We need 2,000 a year of the bottom panel of a foam-insulated refrigerator cabinet on castors; it closes the foam space from below and forms the lower part of the face on which the door seals. Measured from the underside at the middle of the front edge, the side panels' inner faces are at x = ±347.9 mm and their front flanges end at ±308 mm, the back panel is at y = 793.8 mm, and a plastic strip round the door opening begins 41.5 mm up. A magnetic seal 25 mm wide, with a 10 mm magnet along its middle, closes on the front, centred 33 mm up. Four castors, each bearing up to 1,216 N, are held by M8 bolts at x = ±261 and ±321, y = 14, 94, 695 and 775 mm, which pass into 8 mm steel bars lying on the panel. M5 hinge screws enter the front at x = 262 and 291.5, 11.5 mm up, with a blanking cap at x = −291.5, and a drain sleeve 17.4 mm across leaves at x = 0, y = 162 mm. Floor water may splash it.

The castors' 1,216 N need not be carried by this panel, which only lies clamped between each castor's plate and a steel bar. It can therefore be 0.6 mm DC01, the same gauge as a foam-backed skin, with 9 mm clearance holes for the M8 bolts.

The sheet is punched and folded into a shallow pan. Flanges 20 mm high at the sides and back lap the neighbouring panels, and the foam bonds the joints. The front flange is 41.5 mm high, so it meets the plastic strip and lies behind the whole width of the magnet, which spans 28 to 38 mm. It stops at x = ±307.7 mm, 0.3 mm short of the side panels' flanges, so that all three lie in one plane for the seal. Beyond its ends a floor that stopped at the bend line would end 1.6 mm from the front, but the side panels' flanges are only 0.6 mm thick. This would leave a slot 1 mm wide and about 40 mm long at each front corner, where foam would escape. The floor therefore has a lip there that reaches to 0.9 mm from the front, 0.3 mm behind the side panel's flange. A notch 1 mm wide parts each lip from the front flange, so that the sheet doesn't tear when it is folded. The holes left at the lips' ends are under 2 mm across, so little foam escapes.

The drain hole is 17.6 mm, close round the sleeve so that little foam escapes. Powder coating protects the steel from floor water.

CAD program (build123d, mm):

```python
"""Base. Its underside lies at z = 145, from which the brief measures heights; x and y are the brief's."""

from build123d import *

WIDTH = 697
DEPTH = 795
BASE, ROOF = 145, 1855
SHEET, BEND, LAP = 0.6, 1, 20  # skin gauge, inside radius and laps
OPEN_W = 533
OPEN_H = 1544
BREAKER = 41.5
X, IX, MID = WIDTH / 2, OPEN_W / 2, (BASE + ROOF) / 2
FLOOR = MID - OPEN_H / 2
WALL = FLOOR - BASE
DRAIN_Y = 162
SLEEVE_END = 17.4
M5_CLEAR = 5.6
TRACK = 582
AXLES = (54, 735)
HINGE_X = 291.5
HINGE_Z = 156.5
HINGE_PITCH = 29.5
TO_FRONT = Rot(90, 0, 0)
SIDES = (-1, 1)
CASTORS = [Pos(s * TRACK / 2, y) for y in AXLES for s in SIDES]
CASTOR_HOLES = [Pos(30 * i, 40 * j) for i in SIDES for j in SIDES]
HINGE_ROW = [Pos(k * HINGE_PITCH, 0) for k in (-1, 0, 1)]
LOW_HINGES = [Pos(s * HINGE_X, 0, HINGE_Z) * TO_FRONT for s in SIDES]
BLANKS = [LOW_HINGES[0] * p for p in HINGE_ROW[:2]] + [Pos(-322, 0, 1842) * TO_FRONT]
CUT = Mode.SUBTRACT

class Flange:
    def __init__(self, height, foot=0, span=None, radius=None):
        self.height, self.foot, self.span, self.radius = height, foot, span, radius


def block(x0, x1, y0, y1, z0, z1, mode=Mode.ADD):
    with Locations((x0, y0, z0)):
        Box(x1 - x0, y1 - y0, z1 - z0, align=Align.MIN, mode=mode)


def holes(places, d, reach=12):
    with Locations(*places):
        Cylinder(d / 2, 2 * reach, mode=CUT)


def section(middle, t, r):
    """Cross-section of a folded sheet along its middle line."""
    with BuildSketch() as s:
        with BuildLine():
            FilletPolyline(*middle, radius=r + t / 2)
        trace(line_width=t)
    return s.sketch


def folded(plane, size, t, r=BEND, **flanges):
    """A sheet on a plane, within its outside size (x0, x1, y0, y1), with flanges to the west, east, south or north."""
    ways = {"west": (-1, 0), "east": (1, 0), "south": (0, -1), "north": (0, 1)}
    back = {side: (f.radius or r) + t for side, f in flanges.items()}
    flat = [edge - sum(ways[side]) * back.get(side, 0) for edge, side in zip(size, ways)]
    with BuildPart() as p:
        block(*flat, 0, t)
        for edge, (side, (i, j)) in zip(size, ways.items()):
            if f := flanges.get(side):
                a, b = f.span or (flat[2:] if i else flat[:2])
                tip = f.height if f.height > 0 else f.height + t
                knee = tip - t / 2 if f.height > 0 else tip + t / 2
                leg = [(-t / 2, knee), (f.foot, knee)] if f.foot else [(-t / 2, tip)]
                with BuildSketch(Plane((edge, (a + b) / 2) if i else ((a + b) / 2, edge), (i, j, 0), (j, -i, 0))):
                    add(section([(-back[side] - 1, t / 2), (-t / 2, t / 2), *leg], t, f.radius or r))
                extrude(amount=(b - a) / 2, both=True)
    return plane.location * p.part


def shell_pan(z, up):
    lap, front = Flange(up * LAP), IX + BREAKER - 0.3
    return folded(Plane.XY.offset(z), (SHEET - X, X - SHEET, 0, DEPTH - 2 * SHEET), SHEET,
                  west=lap, east=lap, north=lap, south=Flange(up * (WALL - BREAKER), span=(-front, front)))


with BuildPart() as p:
    add(shell_pan(BASE, 1))
    for s in SIDES:  # lips that close the floor to 0.3 behind the side panels' flanges, notched 1 wide beside the front flange
        block(*sorted((s * (IX + BREAKER + 0.7), s * (X - 2 * SHEET - BEND))), SHEET + 0.3, 2, BASE, BASE + SHEET)
    holes([Pos(0, 0, BASE) * c * h for c in CASTORS for h in CASTOR_HOLES], 9, 2)
    holes([LOW_HINGES[1] * h for h in HINGE_ROW] + BLANKS, M5_CLEAR)
    holes([(0, DRAIN_Y, BASE)], SLEEVE_END + 0.2)

result = p.part
```
